This part anchors a back-assist suit's harness and the top of its spring unit; 1,000 are needed a year, for use in rain and sweat. Measured from the centre line at the level of the unit's foot (x sideways, y up), 50 mm straps turn round it at (±33, 233), heading 61° above horizontal, at (±39, 146), heading 46° below, and at (±56, -6), heading 42° above, while the unit's bracket sits on its rear face with M5 screws at (±23, 188), the unit's axis 29 mm off that face. The unit pulls down with 600 N in work and 900 N in test, the first and last straps carry up to 515 N each, the wearer's back can push at y = -12, and the unit's foot, in a cover 43 mm across and 34 mm high, travels 75 mm down and must never drop behind the part.

The straps lie in the plate's plane, so one flat piece can hold them all. I laser-cut it from 5 mm 5052-H32, tap the two M5 holes and tumble the edges round for the webbing.

An X carries the upper four straps, and a tapering stay runs down to two wings for the others. Each strap turns on a 7.5 mm bar beside a 51 mm slot.

The unit pulls 31.5 mm off the plate's middle: 28.4 Nm in the test. The back answers 245 mm below the top bars with 116 N. At the neck between the middle slots, 28 mm wide and 150 mm above that push, this gives 149 MPa against a yield of 193. At 4 mm it would yield. Those slots widen to an 8 mm radius at their inner ends, to leave no notch in the neck.

Between the wings a 44 mm wide skid runs down to y = -49. At full travel the cover's top edge is at -41, so 8 mm still overlap.

CAD program (CadQuery, mm):

```python
"""Upper plate. Every strap of the shoulder harness begins on it."""

import math
import cadquery as cq

MUSCLE_L = 210
PLATE_T = 5
SLOT_W = 5
SLOT_PLAY = 1
SLOT_ROUND = 1.5
BAR_W = 7.5
ARM_W = 62
SHOULDER_ARM, SIDE_ARM = (174, 61, 61), (186, -46, 50)  # height on the spine, heading, and how far along it the slot lies
FLARE_W, FLARE_R = 12, 8  # each diagonal strap's slot widens to a round end behind the muscle
WAIST_W, WAIST_H, WAIST_Y, ARM_ROUND = 88, 50, 195, 6  # behind the muscle
SADDLE_SCREW_X = 23
SADDLE_Y = 188
SADDLE_SCREW = 5
WING_SLOT, WING_ANGLE, LINK_SLOT_Y, LOWER_ROUND = (51.5, -10), 42, -39, 5
STAY_W, STAY_WAIST, SKID_W = 40, 18, 44  # the upper plate runs on behind the muscle, as a stay to the wings and a skid between them
SLOT_REACH = SLOT_W / 2 + BAR_W  # from the middle of a slot to the plate's edge
LOWER_END = LINK_SLOT_Y - SLOT_REACH
WIDE = 50


def turned(body, angle, x, y):
    """The body turned about the origin, then moved to (x, y)."""
    return body.rotate((0, 0, 0), (0, 0, 1), angle).translate((x, y, 0))


def at_slot(body, arm):
    """The body moved to the place of the right arm's slot."""
    root, angle, along = arm
    return turned(body.translate((along, 0, 0)), angle, 0, root)


def yoke():
    """The upper plate's X."""
    body = cq.Workplane("XY").box(WAIST_W, WAIST_H, PLATE_T).translate((0, WAIST_Y, 0))
    for root, angle, along in (SHOULDER_ARM, SIDE_ARM):
        right = (
            cq.Workplane("XY")
            .box(along + SLOT_REACH, ARM_W, PLATE_T, centered=(False, True, True))
            .edges("|Z and >X")
            .fillet(ARM_ROUND)
        )
        right = turned(right, angle, 0, root)
        body = body.union(right).union(right.mirror("YZ"))
    return body


def wing_corners():
    """The corners of the right wing: its top, its tip and its heel."""
    wing = cq.Location((*WING_SLOT, 0), (0, 0, 1), WING_ANGLE)
    corners = [(along * SLOT_REACH, across * (ARM_W / 2 + 1), 0) for along, across in ((1, 1), (1, -1), (-1, -1))]
    return [(wing * cq.Location(corner)).toTuple()[0][:2] for corner in corners]


def stay():
    """The stay tapers down the spine, and holds the two wings down against the underarm straps. The muscle's foot passes over the skid between them."""
    top, tip, heel = wing_corners()
    notch = (SKID_W / 2, heel[1] + (heel[0] - SKID_W / 2) / math.tan(math.radians(WING_ANGLE)))
    half = [(STAY_W / 2, SIDE_ARM[0]), (STAY_WAIST / 2, top[1]), top, tip, heel, notch, (SKID_W / 2, LOWER_END)]
    return (
        cq.Workplane("XY")
        .polyline([(-x, y) for x, y in half] + half[::-1])
        .close()
        .extrude(PLATE_T / 2, both=True)
        .edges("|Z")
        .filter(lambda e: e.Center().y < MUSCLE_L / 2)
        .fillet(LOWER_ROUND)
    )


def flared_slot():
    """The right diagonal strap's slot. Its bar is straight, and its inner end is a wide curve, which leaves no notch in the neck that the stay bends."""
    bar, end = SLOT_W / 2, (WIDE + SLOT_PLAY) / 2
    return (
        cq.Workplane("XY")
        .polyline([(bar, -end), (bar, end), (-bar, end), (bar - FLARE_W, -end)])
        .close()
        .extrude(PLATE_T, both=True)
        .edges("|Z and (not <X)")
        .fillet(SLOT_ROUND)
        .edges("|Z and <X")
        .fillet(FLARE_R)
    )


plate = (
    yoke()
    .union(stay())
    .edges("|Z")
    .filter(lambda e: e.Center().y > MUSCLE_L / 2)
    .edges("<Y")
    .fillet(ARM_ROUND)  # the stay's root
)

slot = cq.Workplane("XY").box(SLOT_W, WIDE + SLOT_PLAY, 2 * PLATE_T).edges("|Z").fillet(SLOT_ROUND)
openings = (
    cq.Workplane("XY")
    .moveTo(SADDLE_SCREW_X, SADDLE_Y)
    .circle(SADDLE_SCREW / 2)
    .extrude(PLATE_T, both=True)
    .union(at_slot(flared_slot(), SIDE_ARM))
    .union(at_slot(slot, SHOULDER_ARM))
    .union(turned(slot, WING_ANGLE, *WING_SLOT))
)

result = plate.cut(openings).cut(openings.mirror("YZ"))
```
